- **What it does:** holds the ten posts through which a pump controller's processor board gets its 5 V supply, and lets the plug on one way only.
- **Datum:** middle of the post row, on the board; X along the row.
- **Posts:** 0.64 mm square, 2.5 mm pitch, from X = -11.25 to 11.25; tips 6.4 mm up.
- **Plug, XH type, from above:** body up to 25.6 long, between Y = -1.4 and 2.4. Two keys, 1.0 wide, stand out on the -Y side at X = ±11.25 and reach down to 3.5 mm above the board. It needs at least 4.2 mm of free post.
- **Load:** 10 N push; 2.8 A in all.
- **Limit:** a screw's free zone begins at X = -14.2.
- **Conditions:** 0 to 50 °C, UL 94 V-0, washed after soldering, with water to escape from under the posts.
- **Yearly need:** 2,000.

Reversed supply is the fault to prevent, so the housing sits off-centre on its posts. It runs from Y = -2.35 to 3.4, and its 0.8 mm walls leave a room from -1.55 to 2.6 that a reversed plug doesn't fit. Two slots in the front wall, 1.2 mm wide and 3.6 mm deep, take the keys.

It is injection moulded in PA6 V0, tough enough for thin walls that a plug rubs against. The outside is 27.4 x 5.75 x 7 mm, which ends 0.5 mm short of the screw's zone. The floor is 2 mm thick and leaves 4.4 mm of free post, with the tips 0.6 mm below the rim.

A channel 1.4 mm wide and 0.75 mm high runs under each post and out through both long walls, for the wash. The 1.25 mm of floor above it grips the post. One drawback: the room itself holds water up to the slots, 1.4 mm deep, so the board must be tipped to dry.

The part in CadQuery (millimetres):

```python
"""Power header."""

import cadquery as cq

POST = 0.64
GRIP = 0.04
WIRE_PITCH, WIRE_W, WIRE_H, WIRE_END, WIRE_FRONT, WIRE_WALL, WIRE_FLOOR = 2.5, 5.75, 7, 2.45, 2.35, 0.8, 2
WIRE_SLOT_W, WIRE_SLOT_H, DRAIN_W, DRAIN_H = 1.2, 3.6, 1.4, 0.75
WAYS = 10
ON_FLOOR = (True, True, False)

first = -WIRE_PITCH * (WAYS - 1) / 2
length = 2 * (WIRE_END - first)
middle = WIRE_W / 2 - WIRE_FRONT

housing = cq.Workplane("XY", origin=(0, middle, 0)).box(length, WIRE_W, WIRE_H, centered=ON_FLOOR)
housing = housing.cut(
    cq.Workplane("XY", origin=(0, middle, WIRE_FLOOR)).box(
        length - 2 * WIRE_WALL, WIRE_W - 2 * WIRE_WALL, WIRE_H, centered=ON_FLOOR
    )
)

# wash channels, open through both walls
housing = housing.cut(
    cq.Workplane("XY", origin=(0, middle, 0))
    .rarray(WIRE_PITCH, 1, WAYS, 1)
    .rect(DRAIN_W, WIRE_W)
    .extrude(DRAIN_H)
)

# slots for the plug's keys
housing = housing.cut(
    cq.Workplane("XY", origin=(0, WIRE_WALL / 2 - WIRE_FRONT, WIRE_H))
    .rarray(-2 * first, 1, 2, 1)
    .rect(WIRE_SLOT_W, WIRE_WALL)
    .extrude(-WIRE_SLOT_H)
)

# post holes through the floor
housing = housing.cut(
    cq.Workplane("XY")
    .rarray(WIRE_PITCH, 1, WAYS, 1)
    .rect(POST - GRIP, POST - GRIP)
    .extrude(WIRE_FLOOR)
)

result = housing
```
